The rear arm of a palletizing robot has three pivots in line: A at 0, B at 240 and C at 1,440 mm. You design the beam between its two forks.

Each fork is a pair of side plates with 130 mm between them, 116 mm high. The lower pair runs from A to 505 mm along its upper edge and 600 mm along its lower edge; the upper pair runs from C back to 1,210 mm. Both are to be joined to your beam for good.

Between the lower plates a link turns about B with a round end of 60 mm radius. At C the forearm hangs between the plates and folds in under the arm.

At worst the arm lies almost level, and C is loaded with 1.72 kN across it and about 7 kN along it. Each swing of the robot also twists the arm. We build 60 a year.

Bending in one plane and twist in both directions call for a closed section. I make it a box of 5 mm S355, 130 mm wide to fill the forks and 110 mm deep. Box tube isn't stocked in that size, so two channels are folded from S355MC sheet with an inside radius of 5 mm, and butt-welded along the middle of the 130 mm faces, clear of the side plates. The side plates then stand 3 mm proud at each edge, which gives the weld a ledge.

The beam starts at 350 mm with a square cut, 50 mm clear of the link's round end. There the load bends it with 1.72 kN × 1.09 m = 1.9 kN m. With 5 mm walls and rounded corners the section modulus is 77,000 mm³, so bending gives 24 MPa; the force along the beam adds 7,000 / 2,240 = 3 MPa. The size is there for stiffness.

The far end is mitred at 45°. The underside stops at 1,220 mm and leaves room for the folding forearm, while the upper side runs on to 1,330 mm and supports the fork. Two saw cuts bring the welded box to its length.

The model, in CadQuery:

```python
"""Rear tube. x runs from pivot A toward C, y toward the arm's upper side, z along the pivots."""

import cadquery as cq

ARM, SHORT = 1200, 240
TUBE_DEPTH, TUBE_WIDTH, TUBE_CORNER = 110, 130, 10
TUBE_WALL, TUBE_SETBACK, REAR_TUBE_START = 5, 165, 350


def arm_tube(start, end, mitred_start):
    """A length of hollow section along x; its far end is mitred to clear the forearm, its start only if mitred_start is set."""
    outer = (
        cq.Workplane("YZ")
        .rect(TUBE_DEPTH, TUBE_WIDTH)
        .extrude(end + TUBE_DEPTH)
        .edges("|X")
        .fillet(TUBE_CORNER)
    )
    inner = (
        cq.Workplane("YZ")
        .rect(TUBE_DEPTH - 2 * TUBE_WALL, TUBE_WIDTH - 2 * TUBE_WALL)
        .extrude(end + TUBE_DEPTH)
        .edges("|X")
        .fillet(TUBE_CORNER - TUBE_WALL)
    )
    m, s = TUBE_DEPTH, TUBE_DEPTH * mitred_start
    outline = (
        cq.Workplane("XY")
        .polyline([(start - s, -m), (end - m, -m), (end + m, m), (start + s, m)])
        .close()
        .extrude(TUBE_WIDTH, both=True)
    )
    return outer.cut(inner).intersect(outline)


result = arm_tube(REAR_TUBE_START, ARM + SHORT - TUBE_SETBACK, False)
```
